A planetary stage in a robot's wheel hub needs its planet gears: three to a wheel, six to a robot, 600,000 a year.

Each one meshes with a 12-tooth acetal sun and a fixed 48-tooth acetal ring, both of module 0.7 with a 25° pressure angle. It turns on an acetal pin, 3 mm across and 6.2 mm long, which stands on the carrier 10.5 mm from the wheel's axis. Between the carrier's plate and the floor of the ring there are 6.4 mm. The planets are put into the ring first, by hand, and the three pins then follow together from the same side.

The carrier gives the wheel up to 0.2 N m and turns at 80 rpm. The gears are greased for life and should run quietly.

A centre distance of 10.5 mm with a 12-tooth sun leaves 18 teeth of module 0.7. The three pins share 0.2 N m at 10.5 mm, or 6.3 N each, so each mesh carries 3.2 N. Over a 6 mm face that is about 2 MPa at the tooth root, and still only about 7 MPa if one planet takes it all. Plastic is ample.

Sun, ring and pins are acetal, so the planet is nylon PA6: unlike plastics wear each other less. The bore is 3.2 mm on a 3 mm pin.

A ring-shaped recess leaves a 1.6 mm web, with hub and rim each about 1.2 mm thick. Even walls shrink evenly, which keeps the teeth round. The teeth are bevelled at the end that enters the ring, and the bore is chamfered at the other end, where the pins come in. All teeth lie in one half of the mould, so no parting line crosses them.

CAD program (CadQuery, mm):

```python
"""Planet."""

import math
import cadquery as cq

PLAY = 0.2
LEAD_IN = 0.4
GEAR_MODULE = 0.7
PLANET_TEETH = 18
PLANET_PIN_D = 3
PLANET_WIDE = 6


def polar(r, angle):
    return r * math.cos(math.radians(angle)), r * math.sin(math.radians(angle))


def turned(*points):
    """The solid of a section (radius, z) about z."""
    return cq.Workplane("XZ").polyline(points).close().revolve(360, (0, 0, 0), (0, 1, 0))


def gear(module, teeth, pressure, backlash, phase=0, addendum=0.95, dedendum=1.25):
    """Involute spur teeth, the first one at the phase angle."""
    pitch, slope = module * teeth / 2, math.radians(pressure)
    base, tip, root = pitch * math.cos(slope), pitch + addendum * module, pitch - dedendum * module

    def half(r):
        lean = math.acos(min(base / r, 1))
        return math.degrees((math.pi * module / 2 - backlash) / 2 / pitch + math.tan(slope) - slope - math.tan(lean) + lean)

    mid = (base + tip) / 2
    outline = cq.Workplane("XY")
    for k in range(teeth):
        middle = phase + 360 * k / teeth
        start = polar(root, middle - half(base))
        outline = outline.lineTo(*start) if k else outline.moveTo(*start)
        outline = (
            outline.lineTo(*polar(base, middle - half(base)))
            .threePointArc(polar(mid, middle - half(mid)), polar(tip, middle - half(tip)))
            .lineTo(*polar(tip, middle + half(tip)))
            .threePointArc(polar(mid, middle + half(mid)), polar(base, middle + half(base)))
            .lineTo(*polar(root, middle + half(base)))
        )
    return outline.close()


def tooth_ends(tip, low, high):
    """Keeps a gear below high, with its teeth chamfered at that end."""
    return turned((0, low), (tip + 1, low), (tip + 1, high - 1.2), (tip - 1.4, high), (0, high))


planet = (
    gear(GEAR_MODULE, PLANET_TEETH, 25, 0.08, 180 / PLANET_TEETH, 0.9)
    .extrude(PLANET_WIDE)
    .intersect(tooth_ends(GEAR_MODULE * (PLANET_TEETH / 2 + 0.9), 0, PLANET_WIDE))
    .cut(turned((2.8, PLANET_WIDE), (2.9, 1.6), (4.1, 1.6), (4.2, PLANET_WIDE)))
    .faces("<Z")
    .workplane(origin=(0, 0, 0))
    .cskHole(PLANET_PIN_D + PLAY, PLANET_PIN_D + PLAY + 2 * LEAD_IN, 90)
)

result = planet
```
